- Carries the vertical pivot of a swinging arm at the end of a fixed beam.
- Datum: the beam's top face and centreline, and its far end.
- Beam: slot profile, 80 wide, 40 high. Two top slots, 20 either side of the centreline, take M8 nuts. A plate closes the far end and stands above the beam.
- Pivot axis: 86 from the centreline, 40 back from the far end.
- Bearings: two, 20 x 42 x 12. The upper one's top is 12 above the datum face, the lower one's bottom 59 below it.
- The arm's shaft has a 26 diameter shoulder on the upper bearing and a 50 diameter flange that turns 17 above the datum face.
- Load: 300 N sideways, 37 above the datum face, reversing at every stroke, plus 16 N m from the arm's weight.
- 60 a year.

A reversing side load would work a plain bolted bracket loose. This block hooks over the beam instead: a flange 80 x 80 x 15 lies on top, the body bears on the beam's side, and the flange's end butts on the end plate. These faces take the load one way only. When it pulls away from the beam's side or from the end plate, the friction under four M8 screws in the top slots has to hold it. Tightened to 8 N m, they clamp with 5 kN each, which at a friction of 0.15 holds 3 kN. The 300 N acts 86 from the middle of the screws, and with its twist of 26 N m asks for 1.1 kN at most.

Both bearings sit in one 42 bore, 59 between centres. A 3 mm lip with a 36 opening holds the upper one and clears the shaft's shoulder. A circlip groove under the lower one keeps it in. The top face is 15 above the beam, 2 below the turning flange.

The body is 80 across, which leaves 19 of wall round the bearings.

It is milled from 6061. Beam seat, bore and groove are cut in one set-up from below, so the pivot stands square to the beam. At 645 of arm, an error there would show at the tip.

CAD program (build123d, mm):

```python
"""Elbow block. Hooks over the beam's top and side and butts on the end plate; one bore takes both 6004 bearings. The origin is on the pivot axis; z = 0 is the block's top, 15 above the beam, which lies toward -x and runs along y."""

from build123d import *

CLEAR = {3: 3.4, 4: 4.5, 5: 5.5, 6: 6.6, 8: 9, 10: 11, 12: 13}
TIGHT = 0.02  # comes off a seat that a bearing is pressed into
ELBOW_SEAT = 42 - TIGHT
UP = (0, 0, 1)


def grid(xs, ys):
    return [(x, y) for x in xs for y in ys]


BEAM_W = 80
BEAM_GRID = 20
ELBOW_W, ELBOW_H, ELBOW_T, ELBOW_OUT = 80, 80, 15, 86
ELBOW_BOLTS = grid((-ELBOW_OUT - BEAM_GRID, -ELBOW_OUT + BEAM_GRID), (-25, 25))
ELBOW_THROAT, ELBOW_LIP, ELBOW_SPAN, ELBOW_GROOVE = 36, 3, 74, (44.5, 1.85)  # down to the upper bearing and to the DIN 472 circlip under the lower


def sites(way, level, points):
    """Places on a face that looks along way; the points give the two other coordinates, in x, y, z order."""
    k = [abs(v) for v in way].index(1)
    across = (0, 1, 0) if k == 0 else (1, 0, 0)
    return [Plane((*p[:k], level, *p[k:]), x_dir=across, z_dir=way).location for p in points]


HIGH = (Align.CENTER, Align.CENTER, Align.MAX)


def drilled(places, d, depth):
    with Locations(*places):
        Cylinder(d / 2, depth, align=HIGH, mode=Mode.SUBTRACT)


def outline(points, plane=Plane.XY, radius=0):
    with BuildSketch(plane) as sketch:
        with BuildLine():
            Polyline(*points, close=True)
        make_face()
        if radius:
            fillet(sketch.vertices(), radius)
    return sketch.sketch


def turned(*steps):
    """Half section of a round piece, as (diameter, z)."""
    return outline([(d / 2, z) for d, z in steps], Plane.XZ)


def slab(xs, ys, radius, mode=Mode.ADD):
    """A rectangle between two x and two y, inside a sketch."""
    with Locations((sum(xs) / 2, sum(ys) / 2)):
        RectangleRounded(xs[1] - xs[0], ys[1] - ys[0], radius, mode=mode)


def block(xs, ys, zs, mode=Mode.ADD):
    with Locations((sum(xs) / 2, sum(ys) / 2, sum(zs) / 2)):
        Box(xs[1] - xs[0], ys[1] - ys[0], zs[1] - zs[0], mode=mode)


(groove, wide), side = ELBOW_GROOVE, BEAM_W / 2 - ELBOW_OUT
with BuildPart() as body:
    with BuildSketch():
        Circle(ELBOW_W / 2)
        slab((side - BEAM_W, 4), (-ELBOW_W / 2, ELBOW_W / 2), 4)
    extrude(amount=-ELBOW_H)
    block((side - BEAM_W, side), (-ELBOW_W, ELBOW_W), (-ELBOW_H, -ELBOW_T), Mode.SUBTRACT)
    revolve(turned((0, -ELBOW_H), (ELBOW_SEAT + 1, -ELBOW_H), (ELBOW_SEAT, 0.5 - ELBOW_H), (ELBOW_SEAT, -ELBOW_SPAN - wide), (groove, -ELBOW_SPAN - wide), (groove, -ELBOW_SPAN), (ELBOW_SEAT, -ELBOW_SPAN),
                   (ELBOW_SEAT, -ELBOW_LIP), (ELBOW_THROAT, -ELBOW_LIP), (ELBOW_THROAT, 0), (0, 0)), Axis.Z, mode=Mode.SUBTRACT)
    drilled(sites(UP, 0, ELBOW_BOLTS), CLEAR[8], ELBOW_T)

result = body.part
```
